- Presses four arm roots down onto the floor plate of a small quadcopter, and is the seat for its electronics.
- From the frame centre (x right, y forward), M3 screws pass at (±20.5, ±20) and (±15.25, ±15.25).
- Upright standoffs, 5 mm in diameter, stand on it at the outer four points. Lock nuts, 5.5 mm across flats, sit at the inner four.
- Each arm leaves through its outer point at 54 degrees from the x axis, and is lifted by 12 N acting 82 mm beyond that point.
- Screws are tightened to 0.4 N m.
- Weight matters. The first sets are for bench fitting only and must be cheap; the drawing is kept for flying frames.
- Yearly need: 2,000.

The lift on an arm is 12 × 82, or about 980 N mm. If the two screws, 7.1 mm apart, carried it alone, the outer one would see 980 / 7.1 + 12, or 150 N. That screw clamps with 0.4 / (0.2 × 0.003), about 670 N, so the joint stays shut as long as the plate is solid where the screws are.

That sets the shape. Lobes of 5 mm radius surround the outer screws and support the standoffs. Four triangular windows take out the middle and leave a diagonal cross with bands 6.4 mm wide, which run to the screws. The front and rear edges are hollowed.

The plate is routed from 2 mm sheet with a 2 mm cutter. Phenolic laminate serves the cheap bench set, and a flying frame needs the same plate in carbon-epoxy. All eight screw holes have 0.3 mm lead-ins on one face, so it needn't be turned over.

The model, in CadQuery:

```python
"""Clamp plate. Squeezes the four arm roots onto the bottom plate.

Drawn upside down: the face at z = CENTRE_T, with the lead-ins, lies on the arms, and the screws enter there from below.
"""

import math
import cadquery as cq

WHEELBASE = 220
MOTOR_ANGLE = 38.3  # of the motor diagonals, from the fore-aft line
POST_X, POST_Y = 20.5, 20  # upright standoffs
STACK_PITCH = 30.5  # standard pattern of 36 mm flight controllers and speed controllers
BOLT_HOLE = 3.2  # M3 clearance
LEAD_IN = 0.3  # on bolt holes
CENTRE_HOLE = 6  # lightening hole through both centre plates and the arm roots
CENTRE_T = 2  # bottom plate and clamp plate
MOTOR_X = WHEELBASE / 2 * math.sin(math.radians(MOTOR_ANGLE))
MOTOR_Y = WHEELBASE / 2 * math.cos(math.radians(MOTOR_ANGLE))
ARM_HEADING = math.degrees(math.atan2(MOTOR_Y - POST_Y, MOTOR_X - POST_X))  # from the standoff to the motor
ARM_W = 10
WAIST_R = 11
LOBE_R = ARM_W / 2
LOBE_ANGLE = 45  # of a lobe's inner flank
LOBE_SET_BACK = 0.7  # of a lobe's centre from its standoff, along the arm
CLAMP_BAY_Y, CLAMP_BAY_R = 15.6, 14  # hollow of the clamp plate's front and rear edges
CLAMP_NOTCH_Y, CLAMP_NOTCH_R = 13.7, 7  # scallop in the middle of each hollow
BRACE_WINDOW = [(4.5, 0, 1.2), (11.5, -7, 1.2), (11.5, 7, 1.2)]  # four of them leave a diagonal cross


def mirrored(side):
    """The corners of the other side, in the order that closes the outline."""
    return [(-x, y, r) for x, y, r in reversed(side) if x]


def flipped(side):
    """The same corners mirrored fore and aft."""
    return [(x, -y, r) for x, y, r in reversed(side) if y]


def outline(corners):
    """A closed wire of straight edges and rounded corners."""
    path = cq.Workplane("XY")
    for i, (x, y, r) in enumerate(corners):
        corner = cq.Vector(x, y, 0)
        back = (cq.Vector(*corners[i - 1][:2], 0) - corner).normalized()
        ahead = (cq.Vector(*corners[(i + 1) % len(corners)][:2], 0) - corner).normalized()
        half = back.getAngle(ahead) / 2
        start = corner + back * (r / math.tan(half))
        middle = corner + (back + ahead).normalized() * (r / math.sin(half) - r)
        end = corner + ahead * (r / math.tan(half))
        path = path.lineTo(start.x, start.y) if i else path.moveTo(start.x, start.y)
        path = path.threePointArc((middle.x, middle.y), (end.x, end.y))
    return path.close()


def four(x, y):
    """Front right, front left, rear left, rear right."""
    return [(x, y), (-x, y), (-x, -y), (x, -y)]


def polar(start, angle, length):
    return start[0] + length * math.cos(math.radians(angle)), start[1] + length * math.sin(math.radians(angle))


def arm_edge_x(y, side):
    """Where the front right arm's outer (1) or inner (-1) edge crosses y."""
    heading = math.radians(ARM_HEADING)
    return POST_X + (y - POST_Y) / math.tan(heading) + side * ARM_W / 2 / math.sin(heading)


POSTS = four(POST_X, POST_Y)
STUDS = four(STACK_PITCH / 2, STACK_PITCH / 2)
WAIST = (arm_edge_x(0, 1), 0, WAIST_R)

taper = (ARM_HEADING - LOBE_ANGLE) / 2  # one flank of a lobe follows the arm's outer edge
apex = polar(polar(POSTS[0], ARM_HEADING, -LOBE_SET_BACK), LOBE_ANGLE + taper, LOBE_R / math.sin(math.radians(taper)))
bay = polar(apex, LOBE_ANGLE, (CLAMP_BAY_Y - apex[1]) / math.sin(math.radians(LOBE_ANGLE)))
quarter = [WAIST, (*apex, LOBE_R), (*bay, CLAMP_BAY_R)]
side = flipped(quarter) + quarter

notch_y = CLAMP_NOTCH_Y + CLAMP_NOTCH_R
notches = cq.Workplane("XY").pushPoints([(0, notch_y), (0, -notch_y)]).circle(CLAMP_NOTCH_R).extrude(CENTRE_T)
plate = outline(side + mirrored(side)).extrude(CENTRE_T).cut(notches)

window = outline(BRACE_WINDOW).extrude(CENTRE_T)
for angle in (0, 90, 180, 270):
    plate = plate.cut(window.rotate((0, 0, 0), (0, 0, 1), angle))

result = (
    plate.faces(">Z")
    .workplane(origin=(0, 0, CENTRE_T))
    .hole(CENTRE_HOLE)
    .pushPoints(POSTS + STUDS)
    .cskHole(BOLT_HOLE, BOLT_HOLE + 2 * LEAD_IN, 90)
)
```
